Please design the post that holds one end of a clamp rod on a mask aligner's iron base, and that stops the sliding stage at the left end of its travel.

Datum is the point on the base under the rod's axis, in the plane where the stage must stop; x right, y back, z up. The rod runs to the right at z 12 mm. It ends in an M5 stud 12 mm long, behind a 6 mm shoulder that seats in the stop plane. The base has two M3 threads at x -7, y ±7.5 mm.

The block that strikes the post reaches from y -15 to 13 and z 4 to 22 mm. The stage's edge passes at y 13 mm, and a table passes over at z 23 mm.

A hand can push the stage against the post, or pull the rod lengthwise, with 30 N. Clean-room air. 30 a year.

The post needs a thread at the right height and a flat face in the stop plane, and one small block has both: 14 x 24 x 18 mm, milled from 6061 bar and anodised black.

- **Length along the rod, 14 mm.** The 12 mm stud goes in fully, so its shoulder seats on the stop face and sets the rod's place.
- **Width, 24 mm.** The M3 screws stand on either side of the rod's thread, with 3.3 mm of metal between, and 2.4 mm where their heads are sunk. The post ends 1 mm short of the passing stage.
- **Height, 18 mm.** There are 3.5 mm over the M5 thread and 5 mm left under the table. The screw heads are sunk 4 mm.
- **Load.** 30 N at 12 mm height tips the post with 360 N mm. The edge it tips about lies 7 mm from the screws, which makes 360 / 7 = 51 N, or 26 N for each M3 screw.

The striking block meets the face over its full width, so the aluminium isn't dented.

CAD program (build123d, mm):

```python
"""Rod post. The origin is on the base under the post's middle; the stop face, x 0 in the brief, is at x 7 here."""

from build123d import *

def both(size):
    return (-size, size)


def grid(us, vs):
    return [(u, v) for u in us for v in vs]


CLEARANCE = {3: 3.4, 4: 4.5, 5: 5.5, 6: 6.6, 8: 9}
COUNTERBORE = {3: 6, 4: 8, 5: 9.5, 6: 11, 8: 14}
CLAMP_ROD_H = 12
ROD_POST_W = 14
ROD_POST_SCREWS = grid((0,), both(7.5))
ADD, CUT = Mode.ADD, Mode.SUBTRACT
ORIGIN = [Location()]
TURNS = {"+X": (0, 90, 0), "-X": (0, -90, 0), "+Y": (-90, 0, 0), "-Y": (90, 0, 0), "+Z": (0, 0, 0), "-Z": (180, 0, 0)}
FROM_BASE = (Align.CENTER, Align.CENTER, Align.MIN)


def on(side, level, spots=((0, 0),)):
    """Places on a face that looks to that side, their z pointing out; a spot gives the other two coordinates."""
    k = "XYZ".index(side[1])
    return [Location((*spot[:k], level, *spot[k:]), TURNS[side]) for spot in spots]


def block(xs, ys, zs, mode=ADD, r=0, along="Z", places=ORIGIN):
    """A block or pocket between limits, its edges along one axis rounded."""
    spans = (xs, ys, zs)
    box = Solid.make_box(*[abs(b - a) for a, b in spans], Plane(origin=[min(span) for span in spans]))
    if r:
        box = box.fillet(r, box.edges().filter_by(getattr(Axis, along)))
    add([place * box for place in places], mode=mode)


def boss(places, d, z0, z1, mode=ADD):
    with Locations(*[place * Pos(0, 0, z0) for place in places]):
        Cylinder(d / 2, z1 - z0, align=FROM_BASE, mode=mode)


def drill(places, d, depth):
    boss(places, d, -depth, 0, CUT)


def clear(places, d, depth, sink=0):
    """Clearance holes for screws, counterbored by sink."""
    drill(places, CLEARANCE[d], depth)
    if sink:
        drill(places, COUNTERBORE[d], sink)


with BuildPart() as part:
    block(both(ROD_POST_W / 2), both(12), (0, CLAMP_ROD_H + 6), r=2)
    drill(on("+X", ROD_POST_W / 2, [(0, CLAMP_ROD_H)]), 5, ROD_POST_W)
    clear(on("+Z", CLAMP_ROD_H + 6, ROD_POST_SCREWS), 3, CLAMP_ROD_H + 6, 4)

result = part.part
```
